- Job: wipe fibre and grit off a sliding stainless blade before it reaches a rubber gland.
- The blade is 164 mm wide and moves 152 mm each way, with up to about 0.2 mm of sideways float.
- It sits in a round-ended pocket, 164 × 6.4 mm, whose floor is 4.5 mm from the blade's face. The pocket's walls begin 0.7 mm from the blade.
- A 2.5 mm rubber cord along the pocket's floor presses it onto the blade. The cord should be squeezed by 0.5 mm and must stay centred.
- Water and stock up to 80 °C. It must not score the blade.
- Four per valve, 6,000 a year.

It has to be stiff enough to scrape and softer than stainless, and must not swell tight in its pocket. Phenolic laminate does this, and comes as sheet, so a router cuts the strip with no mould to pay for.

The strip is 163.6 × 6 mm with round ends, 0.2 mm clear of the pocket all round, so it can follow the blade. At 4 mm thick it leaves 0.5 mm behind it, more than the blade's float, and 3.3 mm of it stays between the pocket's walls when the blade drags on it.

A groove 3 mm wide and 1.5 mm deep in the back holds the cord on the centre line. From its floor to the pocket's floor is 2 mm, which squeezes the 2.5 mm cord by the 0.5 mm asked for. Under the groove 2.5 mm of laminate remains.

The model, in CadQuery:

```python
"""Scraper. Origin: the middle of the face that lies on the gate."""

import cadquery as cq

POCKET_Z = 9
SCRAPER_W = 6
SCRAPER_T = 4
SCRAPER_PLAY = 0.2
CORD_D = 2.5
CORD_SQUEEZE = 0.5
CORD_GROOVE = 3
GATE_T = 9
GATE_W = 164
CORD_FLOOR = POCKET_Z - CORD_D + CORD_SQUEEZE - GATE_T / 2

groove = cq.Workplane("XY", origin=(0, 0, CORD_FLOOR)).box(
    GATE_W, CORD_GROOVE, SCRAPER_T, centered=(True, True, False)
)

scraper = (
    cq.Workplane("XY")
    .slot2D(GATE_W - 2 * SCRAPER_PLAY, SCRAPER_W)
    .extrude(SCRAPER_T)
    .cut(groove)
)

result = scraper
```
